Design the lower length of an actuator's piston rod. It pushes the valve stem with 78 kN and pulls with 77 kN, outdoors. Datum is its lower tip.

- Stem clamp: M33 x 2 on the lowest 47 mm.
- Upper rod length: joint face at 380 mm, a ring of 29 to 36.9 mm; behind it a 28 mm bore 11 mm deep, then M27 x 2, drilled 46 mm deep in all.
- Threaded pipe round the rod: bore 41 mm.
- Lock pin: taper 1:50, 12.8 mm on the rod's axis, wide end to the front; it must fit at 94 and 156 mm.
- Two round-ended keys, 50 mm long, centred at 345 mm: 20 mm wide in front, 18 behind. They sit on flats 14 mm from the axis, each with two M8 screws 26 mm apart.

For seal changes the rod is drawn through a 40 mm bearing. Yearly need: 300.

Push, pull and weather call for 42CrMo4 bar with hard chrome. The rod is turned, milled and ground to 39.9 mm; 20 µm of chrome brings it to 39.94, which still passes the bearing.

The top ends in a pilot of 27.95 x 6 mm and an M27 x 2 stud, 38 mm long in all. The pilot centres the two lengths, and the shoulders carry the push. In pull the stud is the weakest section: 77,000 N / 496 mm² = 155 MPa. Across a taper hole about 750 mm² remain, or 104 MPa in push.

Both taper holes run the same way. The key seats are milled to their own widths, so the keys can't be swapped. The M8 holes go right through and serve both keys.

Two spanner flats, 36 mm across and centred at 295 mm, hold the rod while the joint is tightened. They lie between the upper hole and the keys.

The part in CadQuery (millimetres):

```python
"""Lower rod."""

import cadquery as cq

STROKE = 120
FIT = 0.1  # the usual play, as of a spigot in its bore
PILOT_H = 3  # height of the centring spigots between the flanges
YOKE_H = 415
HOUSING_H = 100
COVER_H = 86
SPACER_H = 141
PIPE_Z = 296
PIPE_HOLE_H = 18
TR_D = 65
OVERTRAVEL = 0.5
ROD_D, ROD_Z, STEM_THREAD, STEM_THREAD_L = 40, 158, 33, 47  # M33x2, for the stem clamp
ROD_HOLE_PITCH = 62
LOWER_ROD_L = 380  # two lengths, screwed together out of sight, as the lathe takes 500
JOINT_THREAD = 27
JOINT_L = 38
JOINT_PILOT_D = 28
JOINT_PILOT_L = 6
ROD_FLATS, ROD_FLATS_L, ROD_FLATS_Z = 36, 22, (295, 64)  # spanner flats on the lower and the upper length, short of the seal's run
KEY_L = 50
KEY_H = 13
KEY_SEAT = 14
KEY_SCREW_PITCH = 26
KEY_W, KEY_TURNS = (20, 18), (270, 90)  # front and back; unequal, so that the rod enters the pipe only with their taper holes the same way round
KEY_LAP = 20  # so much of the keys stays in the pipe with the rod right up and the pipe right down
PIN_D = 12
PIN_TAPER, PIN_SEAT = 1 / 50, 40  # taper of ISO 2339; the pin wedges in pipe and rod with its tip so far past their axis
COVER_Z = YOKE_H + HOUSING_H
SPACER_Z = COVER_Z + COVER_H
SPACER_TOP_Z = SPACER_Z + SPACER_H
PIPE_TRAVEL = (-ROD_HOLE_PITCH - OVERTRAVEL, STROKE - ROD_HOLE_PITCH + OVERTRAVEL)
PIPE_L = SPACER_TOP_Z - PILOT_H - PIPE_TRAVEL[1] - PIPE_Z
ROD_R = (ROD_D - FIT) / 2  # of both lengths; the upper one passes the rod bearing
KEY_Z = PIPE_Z + PIPE_L + PIPE_TRAVEL[0] - KEY_LAP - STROKE + KEY_L / 2 - ROD_Z
ROD_HOLES = [PIPE_Z + PIPE_HOLE_H - ROD_Z - n * ROD_HOLE_PITCH for n in (0, 1)]


def turned(outline):
    """A solid of revolution about z from (radius, z) corners."""
    return cq.Workplane("XZ").polyline(outline).close().revolve(360, (0, 0, 0), (0, 1, 0))


def pin_hole_outline():
    """The taper that takes the lock pin; z runs to the front from the rod's axis."""
    return [((PIN_D + PIN_TAPER * (PIN_SEAT + z)) / 2, z) for z in (-TR_D / 2, TR_D / 2)]


def pin_hole(z):
    hole = turned([(0, -TR_D / 2), *pin_hole_outline(), (0, TR_D / 2)])
    return hole.rotate((0, 0, 0), (1, 0, 0), 90).translate((0, 0, z))


def spanner_flats(z):
    return (
        cq.Workplane("XZ")
        .workplane(offset=ROD_FLATS / 2)
        .center(0, z)
        .rect(ROD_D, ROD_FLATS_L)
        .extrude(3, taper=-45)
        .mirror("XZ", union=True)
    )


def lower_rod_outline():
    r, stem, joint, pilot = ROD_R, STEM_THREAD / 2, JOINT_THREAD / 2, (JOINT_PILOT_D - 0.05) / 2
    end, pilot_end = LOWER_ROD_L + JOINT_L, LOWER_ROD_L + JOINT_PILOT_L
    return [(stem - 1.5, 0), (stem, 1.5), (stem, STEM_THREAD_L), (r - 2, STEM_THREAD_L), (r, STEM_THREAD_L + 5), (r, LOWER_ROD_L - 2), (r - 0.5, LOWER_ROD_L),
            (pilot, LOWER_ROD_L), (pilot, pilot_end - 0.5), (joint, pilot_end), (joint, end - 1.5), (joint - 1.5, end)]


rod = turned([(0, 0), *lower_rod_outline(), (0, LOWER_ROD_L + JOINT_L)])
rod = rod.cut(spanner_flats(ROD_FLATS_Z[0]))
for z in ROD_HOLES:
    rod = rod.cut(pin_hole(z))
for turn, width in zip(KEY_TURNS, KEY_W):
    key_slot = (
        cq.Workplane("YZ")
        .workplane(offset=KEY_SEAT)
        .center(0, KEY_Z)
        .slot2D(KEY_L, width, 90)
        .extrude(KEY_H)
        .rotate((0, 0, 0), (0, 0, 1), turn)
    )
    rod = rod.cut(key_slot)
screw_holes = (
    cq.Workplane("XZ")
    .pushPoints([(0, KEY_Z - KEY_SCREW_PITCH / 2), (0, KEY_Z + KEY_SCREW_PITCH / 2)])
    .circle(8 / 2)
    .extrude(ROD_D, both=True)
)
rod = rod.cut(screw_holes)

result = rod
```
